The rear end of a robot's counterbalance cylinder swings on a pin that stands out from the side of the cast-iron column. Distances are from the column's machined face, outward positive.

- Column: a 50 mm H7 hole, 72 mm deep, with a 0.8 mm chamfer at its mouth, open from this side only for fitting.
- Bearing in the cylinder's eye: 50 mm bore, 40 mm wide, with its inner ring from 20 to 60 mm.
- A cap with two M10 screws, 26 mm apart, clamps that inner ring from the free end.
- Load: across the pin, at the bearing's middle; in fast strokes about 60 kN at 20 °C and 69 kN at 55 °C, and 74 kN when the cylinder's safety disc bursts.
- The eye swings through up to 23°, several times a minute.
- The pin must not turn or work loose. 600 a year.

The pin is a cantilever, so bending at the column's face decides its strength. At 74 kN and 40 mm the moment is 2.97 kN m, which gives 242 MPa in a 50 mm section; in fast strokes it is 196 at 60 kN, and 225 at 69 kN. 42CrMo4 as sold, at about 30 HRC, takes this without further heat treatment. The pin is turned and then ground on both seats. Both seats meet the collar in a radius of 0.5 mm, because no wheel can grind a sharp corner and a crack would start there, above all at the column's face; the chamfers of the column's hole and of the inner ring leave room for it.

The shank is 50.07 mm and 70 mm long. It is shrunk into the column, so it needs no screw or key.

A 60 mm collar fills the 20 mm between column and bearing. It rests on the column's face, which sets the depth, and its other side is the shoulder for the inner ring. The bearing's seat is 39.5 mm long, half a millimetre less than the ring, so the cap presses on the ring and not on the pin. Two M10 threads, 22 mm deep, take its screws.

The part in FreeCAD (millimetres):

```python
"""Tail pin."""

import math
import FreeCAD as App
import Part
from FreeCAD import Vector

LEAD_IN = 0.8
PITCH = {10: 1.5}
TAIL_Y = 278
BALANCER_Y = 318
PIN_D = 50
PIN_COLLAR = 60
PIN_SEAT = 70
EYE_BEARING = (80, 40)
TAIL_CAP_SCREWS = 13
TAIL_CORNER_R = 0.5  # where the ground seats meet the collar; the chamfers of the column's hole and of the inner ring clear it
UP = Vector(0, 0, 1)
SIDES = (1, -1)


def spun(profile):
    """A solid of revolution from corners (radius, height), about the Z axis."""
    points = [Vector(r, 0, z) for r, z in profile]
    face = Part.Face(Part.makePolygon(points + points[:1]))
    return face.revolve(Vector(0, 0, 0), UP, 360)


BEARING_W = EYE_BEARING[1]
PIN_RISE = BALANCER_Y - BEARING_W / 2 - TAIL_Y
PIN_TOP = PIN_RISE + BEARING_W - 0.5
TAIL_SHANK = PIN_D + 0.07

pin = spun([
    (0, -PIN_SEAT),
    (TAIL_SHANK / 2 - LEAD_IN, -PIN_SEAT),
    (TAIL_SHANK / 2, -PIN_SEAT + LEAD_IN),
    (TAIL_SHANK / 2, 0),
    (PIN_COLLAR / 2 - LEAD_IN, 0),
    (PIN_COLLAR / 2, LEAD_IN),
    (PIN_COLLAR / 2, PIN_RISE - LEAD_IN),
    (PIN_COLLAR / 2 - LEAD_IN, PIN_RISE),
    (PIN_D / 2, PIN_RISE),
    (PIN_D / 2, PIN_TOP - LEAD_IN),
    (PIN_D / 2 - LEAD_IN, PIN_TOP),
    (0, PIN_TOP),
])

seat_ends = [
    e for e in pin.Edges
    if isinstance(e.Curve, Part.Circle)
    and e.Curve.Radius < TAIL_SHANK / 2 + 0.1
    and min(abs(e.Curve.Center.z - z) for z in (0, PIN_RISE)) < 0.1
]
pin = pin.makeFillet(TAIL_CORNER_R, seat_ends)

# cap threads
thread_d = 10
thread_depth = 22
core = thread_d - PITCH[thread_d]
deep = thread_depth + 3 * PITCH[thread_d]  # depth of the drilled hole
point = 140  # the drill's angle
tool = spun([
    (0, 0),
    (thread_d / 2, 0),
    (thread_d / 2, -thread_depth),
    (core / 2, -thread_depth),
    (core / 2, -deep),
    (0, -deep - core / 2 / math.tan(math.radians(point / 2))),
])
for s in SIDES:
    pin = pin.cut(tool.translated(Vector(s * TAIL_CAP_SCREWS, 0, PIN_TOP)))

result = pin
Part.show(result)
```
